- Links the up/down selector knob of a hoist to the pawl inside the lever, and takes the pawl's thrust.
- Heights from the body-side face of the lever's inner sheet:
  - inner sheet, 0 to 2.5 mm, hole 12.1
  - pawl, 9.7 to 15.7 mm, bore 12 with a flat 4.65 from the centre, facing the lever's pivot; it must not slide along the shaft
  - outer sheet, 21.2 to 23.7 mm, hole 10
  - knob, 25.9 to 36.9 mm, bore 10, held by a 3 mm cross pin at 31.4
- Thrust at the pawl, away from the lever's pivot: 3.6 kN at the rated load, 5.4 kN in the proof test.
- Turns 30° each way by finger.
- 6,000 a year; the outer end sees rain.

The shaft is a beam between two thin sheets with the pawl between them. At 5.4 kN the moment is 28 N m. An 11.9 mm journal with its flat has a section modulus of 140 mm³, so it sees 203 MPa. 42CrMo4 bears that with room to spare.

That journal runs from the inner sheet up through the pawl. The flat, 4.6 mm from the centre, turns the pawl. It faces the pivot, so the thrust presses the full round side into the sheet's hole.

A 15 mm collar sits above the pawl and a circlip groove, 11.5 × 1.1 mm, below it. Together they fix its height. The collar ends 0.3 mm under the outer sheet, so the shaft cannot be pulled out through the 10 mm hole. Above, a 9.8 mm neck carries the knob and its cross hole.

Steps that grow and shrink along one axis suit cold heading from 12 mm wire. The groove is rolled, the flat milled and the pin hole drilled.

CAD program (FreeCAD, mm):

```python
"""Selector shaft. z runs toward the knob from the plane of the hoist's chain; the brief's datum, the body-side face of the inner sheet, is at z = SHELL_Z = 56.3."""

import FreeCAD as App
import Part
from FreeCAD import Vector

PLAY = 0.3
PLATE_T, COVER_T, INNER_Z = 6, 2.5, 24
OUTER_Z = INNER_Z + PLATE_T
BRAKE_DEPTH = 23.5
LEVER_T = 2.5
LEVER_Z = 80
SHELL_Z = OUTER_Z + BRAKE_DEPTH + COVER_T + PLAY
SELECTOR_H = 11
SELECTOR_D = 10
SELECTOR_PIN = 3
SELECTOR_Z = LEVER_Z + 2.2
SEAT_D = 12
SEAT_FLAT = 4.6
CHANGE_PAWL_Z = 66
CHANGE_PAWL_T = 6
CIRCLIPS = {10: (9.6, 1, 1.8, 3.3), 12: (11.5, 1, 2.1, 3.3)}  # DIN 471: groove, thickness, width, lug


def turned(profile):
    """A round body about z from corners (r, z)."""
    points = [Vector(r, 0, z) for r, z in profile]
    face = Part.Face(Part.makePolygon(points + points[:1]))
    return face.revolve(Vector(0, 0, 0), Vector(0, 0, 1), 360)


def clip_groove(d, z):
    groove_d, thickness = CIRCLIPS[d][:2]
    outer = Part.makeCylinder(d / 2 + 1, thickness + 0.1, Vector(0, 0, z))
    return outer.cut(Part.makeCylinder(groove_d / 2, thickness + 0.1, Vector(0, 0, z)))


SELECTOR_CLIP_Z = CHANGE_PAWL_Z - CIRCLIPS[SEAT_D][1] - 0.1
SELECTOR_SHAFT = [(SEAT_D / 2 - 0.4, SHELL_Z + 0.1), (SEAT_D / 2 - 0.05, SHELL_Z + 0.4), (SEAT_D / 2 - 0.05, CHANGE_PAWL_Z + CHANGE_PAWL_T),
                  (7.5, CHANGE_PAWL_Z + CHANGE_PAWL_T), (7.5, LEVER_Z - LEVER_T - PLAY), (SELECTOR_D / 2 - 0.1, LEVER_Z - LEVER_T - PLAY),
                  (SELECTOR_D / 2 - 0.1, SELECTOR_Z + SELECTOR_H - 0.5), (SELECTOR_D / 2 - 0.6, SELECTOR_Z + SELECTOR_H)]

shaft = turned([(0, SELECTOR_SHAFT[0][1]), *SELECTOR_SHAFT, (0, SELECTOR_SHAFT[-1][1])])
shaft = shaft.cut(clip_groove(SEAT_D, SELECTOR_CLIP_Z))

# on the side that the pawl does not press into the shell
flat = Part.makeBox(SEAT_D, 4, CHANGE_PAWL_Z + CHANGE_PAWL_T, Vector(-SEAT_D / 2, SEAT_FLAT, 0))
shaft = shaft.cut(flat)

pin_hole = Part.makeCylinder(SELECTOR_PIN / 2, 2 * SELECTOR_D,
                             Vector(-SELECTOR_D, 0, SELECTOR_Z + SELECTOR_H / 2), Vector(1, 0, 0))
shaft = shaft.cut(pin_hole)

result = shaft.removeSplitter()
Part.show(result)
```
